This is the fixed foot of a six-axis robot arm. It carries the first joint and houses that joint's motor. Datum: joint axis and table face, x to the rear, z up, in mm.

- Table: four M12 bolts on a 160 square; 8 mm pins at x −56, y ±84.
- Gear, fixed side: face at z 203, 135 pilot, sixteen M6 on a 122 circle. Its turning ring, 170 across, lies above z 224; the turning shoulder starts at z 251.
- Seal flange, from below: 84 pilot, four M4 on a 96 circle.
- Upright motor, 80 square, 148 behind the axis, on a plate at z 155 with M5 screws at x 148 and 176, y ±55. A belt at z 173.5 joins it to the axis.
- Connector plate, upright at x 217, 178 wide.
- Covers: under the foot, 161 across, four M4 on a 150 circle; on the box at z 232, six M4; behind the column at z 244.5, four M4.
- First joint's stop bolts: M10 at x 86, y ±58, from above. Its 5 mm gauge pin comes down from the shoulder, 101 from the axis.
- Strap, on either side: two M8 at x −30 and 50, z 150.
- Inside: a harness bracket on two M4 screws, and three M4 earth screws.
- Cables rise through the middle.
- Peak loads: 500 N m overturning, 675 N m twist.
- Indoors, IP40; 1,000 a year.

The base is a column for the gear and a box for the motor, and belt and cables must pass between them. One hollow casting does both: A356 from a gravity die with sand cores, heat treated, milled and painted. The column's rear wall is open to the box.

The gear sits on a 10 mm deck inside the column, bolted from below. At 675 N m each of its sixteen bolts must hold 675 / (16 × 0.061) = 690 N against slipping. The column leaves 1.5 mm round the turning ring.

Overturning puts 500 / (2 × 0.16) = 1.6 kN on each M12 bolt of a pair. The foot is milled to 17 mm under their heads. The box would cover the rear bolts, so a niche on each side lets a key in.

The box's side walls are 6 mm, and the die has 1° of draft. The motor's plate rests on two inner ledges. The box is open at the top and back, for fitting motor and wiring, and the foot is open below for the seal flange and pulley.

CAD program (CadQuery, mm):

```python
"""Base."""

import math
import cadquery as cq

DRAFT, STOCK, CAST_WALL = 1, 2, 6       # die draft in degrees, machining stock, wall
LEAD_IN = 0.5
GEAR_PLAY = 0.01                        # of each pilot between a strain wave gear and its input bearings, H7/h6
GAUGE_PIN = 5
DRILL_POINT = 140
PITCH = {3: 0.5, 4: 0.7, 5: 0.8, 6: 1, 8: 1.25, 10: 1.5, 12: 1.75}
CLEARANCE = {3: 3.4, 4: 4.5, 5: 5.5, 6: 6.6, 8: 9, 10: 11, 12: 13.5}
FOOT, FOOT_HIGH, FOOT_BOLTS, FOOT_SEAT = 200, 19, 160, 17
FOOT_DOWEL, FOOT_DOWEL_X, FOOT_DOWEL_Y = 8, -56, 84
COLUMN_R, COLUMN_TOP = 93, 248
BOX_HALF, BOX_BACK, BOX_FLOOR, BOX_TOP = 91, 217, 5, 232
STEP_BACK, STEP_TOP = 115, 244.5
STRAP_X, STRAP_Z, STRAP_R, STRAP_Y = (-30, 50), 150, 14, 95
J1_DECK, J1_LEDGE, BOTTOM_RECESS = 203, 155, 6


def tan(angle):
    return math.tan(math.radians(angle))


def polar(r, angle):
    return r * math.cos(math.radians(angle)), r * math.sin(math.radians(angle))


def bolt_circle(pcd, count, start=0):
    return [polar(pcd / 2, start + 360 * k / count) for k in range(count)]


def grid(xs, ys):
    return [(x, y) for x in xs for y in ys]


def both(value):
    return -value, value


def level(z, out=1):
    return cq.Plane((0, 0, z), (1, 0, 0), (0, 0, out))


def side(y):
    return cq.Plane((0, y, 0), (1, 0, 0), (0, math.copysign(1, y), 0))


def across(x):
    return cq.Plane((x, 0, 0), (0, 1, 0), (1, 0, 0))


def outline(work, corners, inset=0):
    """Draws a polygon of corners (x, y) or (x, y, radius), anticlockwise, smaller all round by inset."""
    points = [cq.Vector(*c[:2]) for c in corners]
    for k, corner in enumerate(corners):
        a = (points[k] - points[k - 1]).normalized()
        b = (points[(k + 1) % len(points)] - points[k]).normalized()
        turn = math.atan2(a.cross(b).z, a.dot(b))
        point = points[k] + cq.Vector(-a.y - b.y, a.x + b.x) * (inset / (1 + a.dot(b)))
        r = corner[2] - inset * math.copysign(1, turn) if len(corner) > 2 else 0
        leg = r * abs(math.tan(turn / 2))
        start, end = point - a * leg, point + b * leg
        work = work.lineTo(start.x, start.y) if k else work.moveTo(start.x, start.y)
        if r:
            middle = point + (b - a).normalized() * (math.hypot(r, leg) - r)
            work = work.threePointArc((middle.x, middle.y), (end.x, end.y))
    return work.close()


def rectangle(x0, x1, y0, y1, r=0):
    return [(x, y, r) if r else (x, y) for x, y in ((x0, y0), (x1, y0), (x1, y1), (x0, y1))]


def prism(plane, corners, z0, z1, inset=0):
    return outline(cq.Workplane(plane).workplane(offset=z0), corners, inset).extrude(z1 - z0)


def spun(profile):
    """A profile of (radius, height) corners revolved about the Z axis."""
    return outline(cq.Workplane("XZ"), profile).revolve(360, (0, 0, 0), (0, 1, 0))


def drafted(corners, half):
    """A side outline drawn to both sides of the die's parting at y = 0."""
    parting = outline(cq.Workplane("XZ"), corners)
    ends = outline(parting.workplane(offset=half), corners, half * tan(DRAFT))
    return ends.loft(ruled=True).mirror("XZ", union=True)


def drilled(plane, points, d, depth, drill=None):
    """Holes with a drill point; drill: the diameter and depth drilled before tapping."""
    drill_d, drill_depth = drill or (d, depth)
    step = [(drill_d / 2, -depth), (d / 2, -depth)] if drill else []
    tip = -drill_depth - drill_d / 2 / tan(DRILL_POINT / 2)
    hole = spun([(0, tip), (drill_d / 2, -drill_depth), *step, (d / 2, 0), (0, 0)]).val()
    return cq.Workplane(plane).pushPoints(points).eachpoint(lambda loc: hole.moved(loc), True)


def tapped(plane, points, d, depth):
    """Coarse threads of the given depth, drilled two pitches deeper."""
    return drilled(plane, points, d, depth, (d - PITCH[d], depth + 2 * PITCH[d]))


SPLINE, SPLINE_SCREWS = 135, bolt_circle(122, 16)                   # of the strain wave gear
BELT_PITCH, BELT_TEETH, DRIVEN_TEETH, MOTOR_TEETH = 5, 100, 49, 32
STRAIGHT = BELT_PITCH * (BELT_TEETH - (DRIVEN_TEETH + MOTOR_TEETH) / 2) / 4
CENTRES = STRAIGHT + math.sqrt(STRAIGHT ** 2 - (BELT_PITCH * (DRIVEN_TEETH - MOTOR_TEETH) / math.pi) ** 2 / 8)
MOTOR_SCREWS = grid((CENTRES, CENTRES + 28), both(55))
TIE_SCREWS = grid(both(6), [0])
TIE_SEAT = rectangle(-15, 15, -9, 14.5, 7.5)
FOOT_HOLES = grid(both(FOOT_BOLTS / 2), both(FOOT_BOLTS / 2))
BOTTOM_SCREWS = bolt_circle(150, 4)
SEAL_FLANGE_SCREWS, SEAL_FLANGE_PILOT, DECK_T = bolt_circle(96, 4, 45), 84, 10
BASE_COVER_SCREWS = [*grid((126, 207), both(80)), (123, 0), (207, 0)]
SERVICE_SCREWS = grid([104], both(58)) + grid([84], both(78))
PANEL_SCREWS = grid(both(81), (16, 84, 151, 219)) + grid([0], (16, 219))
FOOT_DOWELS = grid([FOOT_DOWEL_X], both(FOOT_DOWEL_Y))
J1_STOP_HOLES = grid([86], both(58))
J1_GAUGE_R, J1_GAUGE_ANGLE = 101, 50                                # a pin through this hole and the shoulder's sets the joint at -130 degrees
BASE_TIE = cq.Plane((*polar(72, 60), BOTTOM_RECESS + 7), (*polar(1, -30), 0), (0, 0, -1))   # in a pocket at the rim of the open foot
EARTH_PAD, EARTH_SCREWS = across(196), grid([-67], (44, 58, 72))    # bare seats for the arm's, the supply's and the plate's earth


def bolt_recess(grow=0):
    """The niche on each side of the box, which lets a key reach the rear foot bolts."""
    plan = prism(level(0), [(10, 62), (96, 62, 12), (130, 102), (10, 102)], -10, 160, -grow)
    ceiling = prism(across(0), [(50, -10), (110, -10), (110, 155), (50, 75)], 0, 150, -grow)
    return plan.intersect(ceiling).mirror("XZ", union=True)


def base_skin():
    half, back = FOOT / 2, BOX_BACK + STOCK + 1
    box = [(15, BOX_FLOOR), (back, BOX_FLOOR), (back, BOX_TOP + 3), (STEP_BACK + STOCK, BOX_TOP + 3), (STEP_BACK + STOCK, STEP_TOP + 3), (15, STEP_TOP + 3)]
    corners = [(-half - 4, 22 - half), (6 - half, 6 - half, 14), (22 - half, -half - 4), (half - 22, -half - 4), (half - 6, 6 - half, 14), (half + 4, 22 - half)]
    corners += [(x, -y, *r) for x, y, *r in reversed(corners)]
    skin = (
        drafted(box, BOX_HALF)
        .cut(bolt_recess())
        .edges()
        .filter(lambda e: abs(e.Center().y) > BOX_HALF - 0.01 and e.Center().x > 20)
        .fillet(4)
    )
    skin = skin.union(spun([(0, 10), (93, 10), (93, 17), (89, 22, 8), (COLUMN_R, 175), (COLUMN_R, COLUMN_TOP), (0, COLUMN_TOP)]))
    foot = drafted(rectangle(-half - 1, half + 1, -3, FOOT_HIGH + 1), half)
    skin = skin.union(foot.intersect(prism(level(0), corners, -5, 25)))
    for hand in (-1, 1):
        pad = (
            cq.Workplane(side(hand * STRAP_Y))
            .workplane(offset=-18)
            .moveTo(sum(STRAP_X) / 2, -hand * STRAP_Z)
            .slot2D(STRAP_X[1] - STRAP_X[0] + 2 * STRAP_R + 1, 2 * STRAP_R + 1)
            .extrude(19, taper=2)
        )
        skin = skin.union(pad)
    return skin


def base_core():
    inner, deck = BOX_HALF - CAST_WALL, J1_DECK - DECK_T - 1
    core = (
        prism("XZ", rectangle(40, BOX_BACK - 8, BOX_FLOOR + 7, BOX_TOP - 8, 4), -inner, inner)
        .union(prism(level(0), rectangle(98, 110, -46, 46, 5), 200, 265))
        .cut(bolt_recess(CAST_WALL))
        .cut(cq.Workplane(level(deck)).circle(COLUMN_R).extrude(260 - deck))
    )
    for hand in (-1, 1):
        core = core.cut(prism(level(0), rectangle(137, 188, hand * 48, hand * 95, 5), J1_LEDGE - 9, J1_LEDGE + 1.5))
    core = (
        core
        .union(spun([(0, -25), (68, -25), (68, 14), (83, 16, 4), (86, deck, 4), (SEAL_FLANGE_PILOT / 2 - STOCK, deck), (SEAL_FLANGE_PILOT / 2 - STOCK, J1_DECK + 1.5),
                     (65, J1_DECK + 1.5), (66, J1_DECK + 3), (86.5, J1_DECK + 3, 3), (86.5, 275), (0, 275)]))
        .cut(prism(BASE_TIE, rectangle(-18, 18, -15, 5, 3), -8, 1.5))
        .cut(prism(EARTH_PAD, rectangle(-95, -60, 37, 79, 5), -8, 1.5))
    )
    for hand in (-1, 1):
        core = core.cut(cq.Workplane(side(hand * STRAP_Y)).pushPoints(grid(STRAP_X, [-hand * STRAP_Z])).circle(9).extrude(-22))
    return (
        core
        .union(prism(level(0), rectangle(130, 200, -72, 72, 6), 200, 260))
        .union(prism(across(0), rectangle(-75, 75, 21, 211, 6), 200, 245))
    )


base = base_skin().cut(base_core())

# foot
base = (
    base
    .cut(cq.Workplane("XY").rect(280, 280).extrude(-3.5))                       # mounting face
    .cut(cq.Workplane("XY").circle(163 / 2).extrude(BOTTOM_RECESS))             # bottom cover recess
    .cut(tapped(level(BOTTOM_RECESS, -1), BOTTOM_SCREWS, 4, 11))
    .cut(drilled(level(0, -1), FOOT_HOLES, CLEARANCE[12], FOOT_HIGH + 2))
    .cut(drilled(level(0, -1), FOOT_DOWELS, FOOT_DOWEL, FOOT_HIGH + 3))
    .cut(prism(BASE_TIE, TIE_SEAT, 0, 8))                                       # bracket seat
    .cut(tapped(BASE_TIE, TIE_SCREWS, 4, 10))
)

# step and box top
base = (
    base
    .cut(cq.Workplane(level(STEP_TOP)).rect(300, 300).circle(COLUMN_R + 0.5).extrude(3.5))
    .cut(prism(level(BOX_TOP), rectangle(STEP_BACK, 260, -130, 130), 0, 16))
)

# deck: back-faced underside, seal flange bore and circular spline pilot, with their lead-ins
underside, bore, pilot = J1_DECK - DECK_T, SEAL_FLANGE_PILOT / 2, (SPLINE + GEAR_PLAY) / 2
base = (
    base
    .cut(spun([
        (0, underside - 4), (68, underside - 4), (68, underside),
        (bore + LEAD_IN, underside), (bore, underside + LEAD_IN), (bore, J1_DECK - LEAD_IN), (bore + LEAD_IN, J1_DECK),
        (pilot, J1_DECK), (pilot, J1_DECK + 3 - LEAD_IN), (pilot + LEAD_IN, J1_DECK + 3), (0, J1_DECK + 3),
    ]))
    .cut(drilled(level(J1_DECK), SPLINE_SCREWS, CLEARANCE[6], DECK_T + 1))
    .cut(tapped(level(J1_DECK), SEAL_FLANGE_SCREWS, 4, DECK_T + 2))
)

# motor ledges
for hand in (-1, 1):
    base = base.cut(prism(level(J1_LEDGE), rectangle(131, 199, hand * 40, hand * 71, 8.5), 0, STOCK))
base = base.cut(tapped(level(J1_LEDGE), MOTOR_SCREWS, 5, 11))

# covers, adjustable stop, J1 gauge hole and zero marks
base = (
    base
    .cut(tapped(level(BOX_TOP), BASE_COVER_SCREWS, 4, 10))
    .cut(tapped(level(STEP_TOP), SERVICE_SCREWS, 4, 8))
    .cut(tapped(level(STEP_TOP), J1_STOP_HOLES, 10, 15))
    .cut(drilled(level(STEP_TOP), [polar(J1_GAUGE_R, J1_GAUGE_ANGLE)], GAUGE_PIN, 8))
)
for angle in (167, 180, 193):
    mark = cq.Plane((*polar(COLUMN_R, angle), COLUMN_TOP - 8), (0, 0, 1), (*polar(1, angle), 0))
    base = base.cut(tapped(mark, [(0, 0)], 4, 3.5))

# back face, connector plate and earth
base = (
    base
    .cut(prism(across(BOX_BACK), rectangle(-130, 130, -35, 275), 0, 3.5))
    .cut(tapped(across(BOX_BACK), PANEL_SCREWS, 4, 10))
    .cut(cq.Workplane(EARTH_PAD).pushPoints(EARTH_SCREWS).circle(6).extrude(STOCK))
    .cut(tapped(EARTH_PAD, EARTH_SCREWS, 4, 10))
)

# strap pads and foot bolt seats
for hand in (-1, 1):
    base = (
        base
        .cut(prism(side(hand * STRAP_Y), rectangle(-60, 80, -hand * (STRAP_Z - 18), -hand * (STRAP_Z + 18), 11), 0, 1.5))
        .cut(tapped(side(hand * STRAP_Y), grid(STRAP_X, [-hand * STRAP_Z]), 8, 15))
    )
    for x0, x1 in ((-63, -107), (63, 99)):
        base = base.cut(prism(side(hand * 67.5), rectangle(x0, x1, -hand * FOOT_SEAT, -hand * (FOOT_SEAT + 12), 5.5), 0, 33))

result = base
```
